A toy's on-off button fills a round 9.5 mm hole in its belly, where a child's finger finds it by touch. Depths are measured inward from the belly's surface. The hole's inner rim lies at 3.2 mm. Behind it stands a latching switch with its body at 7.2 mm and a 3 × 2 mm plastic stem whose tip is at 2.2 mm; the stem travels 2 mm. The button is pushed onto the stem before the body closes and moves with it. It must not come out through the hole, even if it works loose from the stem. We make 100,000 toys a year.

The fit on the stem can't be trusted to keep a small part in the toy, so a flange does that. It is 11 mm across behind a 9.5 mm hole, and starts at 3.4 mm, so it has 0.2 mm of play behind the rim. It is 1.3 mm thick. Fully pressed, its back is at 6.7 mm, still 0.5 mm off the switch, so the switch's own stop takes the finger's push.

The cap is 9 mm across and stands 0.6 mm below the belly's surface, which makes accidental presses less likely. A shallow dish in the middle and a 0.7 mm round at the edge guide the finger.

The socket is 3.1 × 2.1 mm, so it clears the stem by 0.05 mm all round, and grips it with a rib 0.3 mm wide down the middle of each long wall, with 1.92 mm between the two ribs. A plain socket 0.08 mm smaller than the stem both ways is too tight: the ABS round it is solid and hardly gives, so the walls press on the stem with some 35 MPa, close to the yield of ABS. Over 25 mm² of wall, with a friction of 0.2, the button takes about 175 N to push on, and the small switch's stop has to bear it. With the ribs only 1.5 mm² is squeezed, and the button goes on with 20 to 30 N. Under the dish 0.8 mm of plastic remains. The mould parts at the flange, and the socket draws straight out of the back.

CAD program (build123d, mm):

```python
"""Button. z = 0 is the belly's surface and z points out of the belly, so depths are negative."""

import math
from build123d import *

Z = Vector(0, 0, 1)
DRAFT = 0.7
BUTTON_D = 9
BUTTON_FLANGE = 3.4
SWITCH_FACE = 7.2
SWITCH_SIDE = 7
SWITCH_HIGH = 12
STEM = (3, 2)


def peg(start, way, d, length, draft=DRAFT):
    """A round post or hole, d across at its start, that widens along way by the draft."""
    plane = Plane(start, z_dir=way)
    if not draft:
        return Solid.make_cylinder(d / 2, length, plane)
    return Solid.make_cone(d / 2, d / 2 + length * math.tan(math.radians(draft)), length, plane)


def box(x0, x1, y0, y1, z0, z1):
    return Solid.make_box(x1 - x0, y1 - y0, z1 - z0, Plane((x0, y0, z0)))


def cut(*shapes):
    add(list(shapes), mode=Mode.SUBTRACT)


def stem(z0, z1, more=0.0):
    x, y = (v / 2 + more for v in STEM)
    return box(-x, x, -y, y, z0, z1)


with BuildPart() as button:
    add(peg((0, 0, -BUTTON_FLANGE), Z, BUTTON_D, BUTTON_FLANGE - 0.6, 0))
    fillet(button.edges().sort_by(Axis.Z)[-1], 0.7)
    add(peg((0, 0, -BUTTON_FLANGE), -Z, BUTTON_D + 2, 1.3, 0))  # the flange keeps it on the stem, however loose the fit comes out
    cut(peg((0, 0, -1.4), Z, 3, 1, 35))
    # the socket clears the stem, but for a rib down each long wall that is crushed as the button goes on
    rib = STEM[1] / 2 - 0.04
    socket = stem(-6, SWITCH_HIGH - SWITCH_SIDE - SWITCH_FACE, 0.05)
    cut(socket - box(-0.15, 0.15, rib, 2, -7, 0) - box(-0.15, 0.15, -2, -rib, -7, 0))

result = button.part
```
